On the fixed spindle of a thruster, a nut has to clamp two bearings through this spacer. Zero is the bearing's face, positive towards the nut.
- Bearing inner ring: 25 mm bore. Press on it alone, within 31 mm.
- Spindle, of titanium grade 2: 25 mm up to -0.5, then a cone down to 16 mm at 11.5, then M16 x 1.5.
- Nut: a flat base of 27.5 mm, at 23.
- The hub's end turns round the spacer. Its opening is 44 mm across and its face lies at 4.
- A plastic shield, 30.4 bore, 57 outside and 2.6 thick, must snap on with its far face at 7 and be backed there.
- Astern thrust of up to 3.1 kN passes through to the nut.
- Open sea water, 60 a year.

Thrust enters at the small end, so that face is checked first. The bearing's own 1 mm chamfer starts the contact at 27 mm and the spacer's ends it at 30 mm. Between them lie 134 mm², and 3.1 kN gives 23 MPa. The nut's clamping force comes on top: the nut must be set to 30 Nm, which on M16 makes about 9.4 kN, and the two together give 93 MPa. Titanium grade 2 yields at 275 MPa, so the face holds, and it doesn't corrode against the spindle.

The nose is 31 mm across and 7 long, so it reaches through the hub's opening with 6.5 mm to spare all round. A groove 2.7 wide and 0.3 deep at its root holds the shield.

Behind it a 56 mm disc backs the shield and gives the nut a broad seat. Its edge on the nut's side has a 5 mm bevel, which leaves no sharp rim for a rope to catch.

Inside, the bore follows the spindle: a cone from 25.5 to 16.25 mm over 12 mm, then straight. It clears the spindle everywhere, so the nut's force goes to the bearing and not into the cone. The piece is turned from both ends.

The model, in CadQuery:

```python
"""Collar."""

import cadquery as cq

edge = 0.5
wet_bearing_bore = 25
spindle_shoulder = 31
spindle_thread = 16
spindle_cone_l = 12
collar_nose = 7
collar_l = 23
collar_d = 56
collar_bevel = 5
shield_t = 2.6
shield_seat, shield_groove_w = spindle_shoulder - 0.6, shield_t + 0.1  # it snaps in behind the collar's nose

bore = spindle_thread + 0.25
collar = (
    cq.Workplane("XZ")
    .polyline([
        (bore / 2, spindle_cone_l),
        ((wet_bearing_bore + 0.5) / 2, 0),
        (spindle_shoulder / 2, 0),
        (spindle_shoulder / 2, collar_nose - shield_groove_w),
        (shield_seat / 2, collar_nose - shield_groove_w),
        (shield_seat / 2, collar_nose),
        (collar_d / 2, collar_nose),
        (collar_d / 2, collar_l),
        (bore / 2, collar_l),
    ])
    .close()
    .revolve(360, (0, 0), (0, 1))
)

largest = cq.selectors.RadiusNthSelector(-1)
smallest = cq.selectors.RadiusNthSelector(0)
collar = collar.faces("<Z").edges(largest).chamfer(edge)
collar = collar.edges("%CIRCLE").edges(largest).edges("<Z").chamfer(edge)
collar = collar.faces(">Z").edges(largest).chamfer(collar_bevel)
collar = collar.faces(">Z").edges(smallest).chamfer(edge)

result = collar
```
